Where an upright aluminium tube, 35 mm across, meets its round foot plate on a walking-assistant robot, four ribs at right angles brace it against a patient's lean. The plate is 115 mm across and 6 mm thick, lies flat on a deck, and has a slot of 10.3 × 4.3 mm for each rib, centred 34.5 mm from the tube's axis; a weld bead runs round the tube's foot, and a cable fitting in a 16.5 mm hole sits midway between two ribs, 42 mm above the plate. The 54 N m at the foot pulls or pushes about 780 N through one rib at its slot, and 80 ribs are needed a year.

A flat rib needs only an outline, so it is laser-cut from 4 mm 6061-T6, an alloy that welds to tube and plate. It is 30 mm along the plate and 40 mm up the tube, which ends it just below the middle of the cable fitting.

The tab, 10 mm long, drops into the plate's slot and places the rib for welding without a jig. It is 5 mm deep in a 6 mm plate, so nothing stands out below and the foot still lies flat on the deck.

The inner corner is cut off by 5 mm, which lets the tube's own weld run through unbroken. Both tips end in a 4 mm land instead of a point, so the weld can go round them without burning the edge away. The 25 mm lower edge carries 780 N over 100 mm2, about 8 MPa.

CAD program (build123d, mm):

```python
"""Gusset, drawn flat: X runs outward from the tube's outside, 17.5 mm from its axis, and Y runs up from the plate's top."""

from build123d import *

GUSSET_L, GUSSET_H, GUSSET_T, GUSSET_LAND, GUSSET_SNIPE = 30, 40, 4, 4, 5
GUSSET_TAB, GUSSET_TAB_X = (10, 5), 17

with BuildPart() as gusset:
    with BuildSketch():
        Polygon((GUSSET_SNIPE, 0), (GUSSET_L, 0), (GUSSET_L, GUSSET_LAND), (GUSSET_LAND, GUSSET_H), (0, GUSSET_H), (0, GUSSET_SNIPE), align=None)
        with Locations((GUSSET_TAB_X, 0)):
            Rectangle(*GUSSET_TAB, align=(Align.CENTER, Align.MAX))
    extrude(amount=GUSSET_T)

result = gusset.part
```
